We need the ring that joins a 570 kg satellite to its launcher; one a year. Heights start at the launcher's face, and the satellite's flat deck lies at 70 mm.

- Launcher side: 945.3 mm across, lip 5 mm high, then a 15 degree ramp inward for the clamp band. Inside, a 940 mm recess 1.3 deep. At 90 degrees, a key slot 9.525 wide and 5 deep, open inward, its round end centred on radius 450.
- Above 12 mm, the band needs all beyond 915 mm diameter free.
- Deck: 24 M8 threads on radius 432, every 15 degrees from 7.5; 12 mm dowels at 0 and 180 degrees on that radius. Their holes are reamed through ring and deck together, bolted up.
- Two 5 mm switch plungers run down to the launcher on radius 450.6, at 45 and 225 degrees.
- Keep 820 mm clear inside.
- Launch: 51 kN along and 26 kN across, acting 650 mm up.

The lower face is given, so the work lies in the wall and the upper flange. I mill the ring in one piece from 6061-T6 plate, which leaves no joint in the load path, and cut the launcher's face last.

The wall runs from 890 to 912.3 mm diameter, 11.15 mm thick. Launch stresses it with only a few MPa; the plungers set its thickness. Their holes are 7 mm wide in the upper half, which leaves 2.1 mm of metal on each side, and 5.5 mm below, where they guide.

The flange turns inward, 10 mm thick, down to an 830 mm bore. Its bolts sit inside the wall, clear of the clamp band, and are reached from below. The side load gives the worst bolt 4 x 15.1 kN m / (24 x 0.864 m) = 2.9 kN, and the axial load adds 2.1, which makes 5.0. The wall pulls 18.6 mm outside the bolts, though, and the flange can pry on the edge of its bore, 17 mm inside them. That raises the worst bolt's load to 5.0 x 35.6 / 17 = 10.5 kN at most. An M8 stainless screw bears about 16 kN.

CAD program (FreeCAD, mm):

```python
"""Launcher ring."""

import math
import FreeCAD as App
import Part
from FreeCAD import Vector

RING_H, RING_BOLT_R, RING_FLANGE = 70, 432, 10
RING_D, RING_LIP, RING_RAMP, RING_PILOT, RING_KEY = 945.3, 5, 15, (940, 1.3), (9.525, 450, 5)  # the key slot: wide, to the radius, deep
RING_WEB, RING_TOP_BORE, RING_DOWEL = (890, 912.3), 830, (12, 20)
PLUNGER_D = 5
CLEARANCE = {3: 3.4, 4: 4.5, 5: 5.5, 6: 6.6, 8: 9}


def polar(r, angle):
    return r * math.cos(math.radians(angle)), r * math.sin(math.radians(angle))


def circle_of(r, count, start=0):
    return [polar(r, start + 360 * k / count) for k in range(count)]


def drilled(d, depth, spots):
    """A drill for each spot, down from the top of the ring."""
    return [Part.makeCylinder(d / 2, depth, Vector(x, y, RING_H - depth)) for x, y in spots]


def turned(outside, bore):
    points = [Vector(d / 2, 0, z) for d, z in [*outside, *bore[::-1]]]
    section = Part.Face(Part.makePolygon(points + points[:1]))
    return section.revolve(Vector(0, 0, 0), Vector(0, 0, 1), 360)


def slot(start, end, width):
    """The outline of a slot along y, between the centres of its round ends."""
    r = width / 2
    a, b = Vector(r, start, 0), Vector(r, end, 0)
    c, d = Vector(-r, end, 0), Vector(-r, start, 0)
    return Part.Face(Part.Wire([
        Part.LineSegment(a, b).toShape(),
        Part.Arc(b, Vector(0, end + r, 0), c).toShape(),
        Part.LineSegment(c, d).toShape(),
        Part.Arc(d, Vector(0, start - r, 0), a).toShape(),
    ]))


RING_BOLTS = circle_of(RING_BOLT_R, 24, 7.5)
RING_DOWELS, SWITCHES = circle_of(RING_BOLT_R, 2), circle_of(sum(RING_WEB) / 4, 2, 45)
RAMP_TOP = RING_LIP + (RING_D - RING_WEB[1]) / 2 * math.tan(math.radians(RING_RAMP))


def make_launcher_ring():
    width, reach, deep = RING_KEY
    ring = turned(
        [(RING_D, 0), (RING_D, RING_LIP), (RING_WEB[1], RAMP_TOP), (RING_WEB[1], RING_H)],
        [(RING_PILOT[0], 0), RING_PILOT,
         (RING_WEB[0], RING_PILOT[1]), (RING_WEB[0], RING_H - RING_FLANGE),
         (RING_TOP_BORE, RING_H - RING_FLANGE), (RING_TOP_BORE, RING_H)])
    ring = ring.cut(slot(RING_WEB[0] / 2 - width, reach, width).extrude(Vector(0, 0, deep)))
    for d, spots in ((CLEARANCE[8], RING_BOLTS), (RING_DOWEL[0], RING_DOWELS)):
        ring = ring.cut(drilled(d, RING_FLANGE, spots))
    ring = ring.cut(drilled(PLUNGER_D + 2, RING_H / 2, SWITCHES))
    ring = ring.cut(drilled(PLUNGER_D + 0.5, RING_H, SWITCHES))
    return ring


result = make_launcher_ring()
Part.show(result)
```
